- Seals the screwless cap of a spray tank's filler neck.
- Datum: neck's top face and axis.
- Neck's face: a ring from 98 to 104 mm across. The rim of a strainer basket lies on it, 0.3 mm thick and 100.4 mm across.
- Cap: flat underside 2.9 mm above the neck when shut, with a 94.6 mm collar inside and a skirt 116 mm across outside. Above its two bayonet ledges the underside is open from 103 mm across outward, over about 80° each.
- The ring must stay in the cap when that is lifted off.
- Closing turns the cap by about a quarter turn with the ring pressed on the neck. A hand must manage it.
- Wet with farm chemicals.
- 20,000 a year.

The cap is turned by hand and the basket's rim makes a step in the face, so I want a soft seal: closed-cell EPDM foam, cut from sheet on a steel-rule die. EPDM stands water-based spray mixes; oily concentrates swell it, so splashes of those must be rinsed off.

It is 4 mm thick. In the 2.9 mm gap it is squeezed by 27 %, and over the basket's rim, where 2.6 mm remain, by 35 %. So it presses on both levels of the step. Under the cap's two windows nothing backs the ring beyond 103 mm, but a strip 1.3 mm wide is still pressed on the bare neck outside the basket's rim.

The bore is 93 mm, 1.6 mm less than the cap's collar, and the stretch holds the ring in the cap without glue. A worn one is pulled off and replaced. Outside it measures 106 mm, 1 mm beyond the neck all round, and stays clear of the skirt.

The model, in CadQuery:

```python
"""Cap gasket."""

import cadquery as cq

GASKET_T = 4
CAP_GASKET = (93, 106)

bore, d = CAP_GASKET
result = cq.Workplane("XY").circle(d / 2).circle(bore / 2).extrude(GASKET_T)
```
